Please design the seat for the removable upright that holds the rear end of each cargo side rail. It sits on top of a 40 mm square steel cross tube with a 5 mm wall and 5 mm corner radii, part of a welded and painted frame. The upright's axis lies 5 mm behind the tube's middle.

The upright has an M12 stud, 16 mm long, below a flat shoulder 25 mm in diameter. The shoulder must land 18 mm above the tube. People lean on the rail: count on 600 N sideways, 184 mm above the tube's top face. The upright may be taken out and refitted in the field. Two per vehicle, 200 a year.

An M12 thread cut straight into the tube's 5 mm wall would have fewer than three turns, which is too little for an upright that people lean on and take out. So I add a boss: a turned S355 ring, 28 mm in diameter and 18 mm high, with an M12 hole right through. It is welded to the tube before painting. Its rear edge reaches 4 mm over the tube's rounded corner, where the weld fills the gap.

The height brings the shoulder to its level and leaves 2 mm below the 16 mm stud, so the shoulder seats before the stud touches the tube. The 28 mm face supports the whole 25 mm shoulder, which takes the tilting load. A through hole is also easier to tap than a blind one.

At the foot the moment is 600 N × 184 mm = 110 N·m. A weld ring with a 3 mm throat has a modulus of about 1,850 mm³, so it sees 60 MPa.

CAD program (build123d, mm):

```python
"""Rail boss."""

from build123d import *

UP = (0, 0, 1)
BOSS = (28, 18)


def place(origin, z=UP, x=None):
    return Location(Plane(origin, x_dir=x, z_dir=z))


def aim(a, b, x=None):
    """A place at a whose z points to b."""
    return place(a, Vector(b) - Vector(a), x)


def rod(a, b, d):
    return Solid.make_cylinder(d / 2, (Vector(b) - Vector(a)).length, Plane(aim(a, b)))


def disc(d, z0, z1, x=0, y=0):
    return rod((x, y, z0), (x, y, z1), d)


def cut(*solids):
    if solids:
        add(list(solids), mode=Mode.SUBTRACT)


with BuildPart() as piece:
    Cylinder(BOSS[0] / 2, BOSS[1], align=(Align.CENTER, Align.CENTER, Align.MIN))
    cut(disc(12, 0, BOSS[1]))

result = piece.part
```
